- Closes the wrist pivot of a prosthetic hand from outside and holds the palm's ear on the pivot pin.
- Positions run outward from the hand's mid-plane, along the pivot's axis.
- The pivot pin is tapped M6 x 1 right through, from 27 to 33.7 mm. Its shoulder, 13 mm across, backs the palm's ear at 31.5 mm. The wearer's skin is just inside 27 mm.
- The palm's ear has a 10.2 mm hole, filled by the pin. Round it is a seat at 33.9 mm, in a sink 13.6 mm across. The ear's outer face is at 34.5 mm.
- Sleeves brush past, so stay within 2 mm of that face.
- A sideways knock can pull the ear outward with about 50 N. Pin and ear don't turn against each other.
- Clinics undo it with a hand tool; wearers shouldn't do so by accident.
- Wet and sweaty use; 200 a year.

The sink and the seat call for a flat round head: 13 mm across and 1.4 mm thick, so it stands only 0.8 mm out of the ear. It bears on the ring outside the 10.2 mm hole and clamps the ear, not the pin.

A screwdriver slot would weaken so thin a head and invite coins. Two 2 mm holes, 9.6 mm apart, take a pin spanner instead.

The M6 stem ends at 27.3 mm, so it can't touch the skin, and 5.1 mm of it is threaded. Under the head it is relieved to 4.7 mm over 1.5 mm, which lets the head seat fully. The 50 N pull there is 50 / 17.3, about 3 MPa.

It is turned and threaded from nylon 12 rod and then drilled. At this load metal would bring only weight.

The part in build123d (millimetres):

```python
"""Wrist cap. The binding screw: a round head on the outside, with two holes for a pin spanner. Its threaded stem is relieved under the head"""

from build123d import *

LEAD_IN = 0.3
ARM_EAR_IN = 27
CAP_HEAD, CAP_FROM, CAP_TO, CAP_EDGE = 13, 33.9, 35.3, 0.4
CAP_THREAD = 6
CAP_RELIEF = 1.5
CAP_NECK = 4.7
SPANNER_HOLE, SPANNER_SPAN = 2, 9.6


def cap_outline():
    """Radius and y, from the stem's tip, which stays inside the pin, to the head's outer face"""
    r, head, neck, tip, lead = CAP_THREAD / 2, CAP_HEAD / 2, CAP_NECK / 2, ARM_EAR_IN + LEAD_IN, (CAP_THREAD - CAP_NECK) / 2
    return [(neck, tip), (r, tip + lead), (r, CAP_FROM - CAP_RELIEF), (neck, CAP_FROM - CAP_RELIEF), (neck, CAP_FROM), (head, CAP_FROM), (head, CAP_TO - CAP_EDGE), (head - CAP_EDGE, CAP_TO)]


outline = cap_outline()
with BuildPart() as cap:
    with BuildSketch():
        Polygon((0, outline[0][1]), *outline, (0, CAP_TO), align=None)
    revolve(axis=Axis.Y)
    with BuildSketch(Plane.XZ.offset(-CAP_TO)):
        with PolarLocations(SPANNER_SPAN / 2, 2):
            Circle(SPANNER_HOLE / 2)
    extrude(amount=CAP_TO - CAP_FROM, mode=Mode.SUBTRACT)

result = cap.part
```
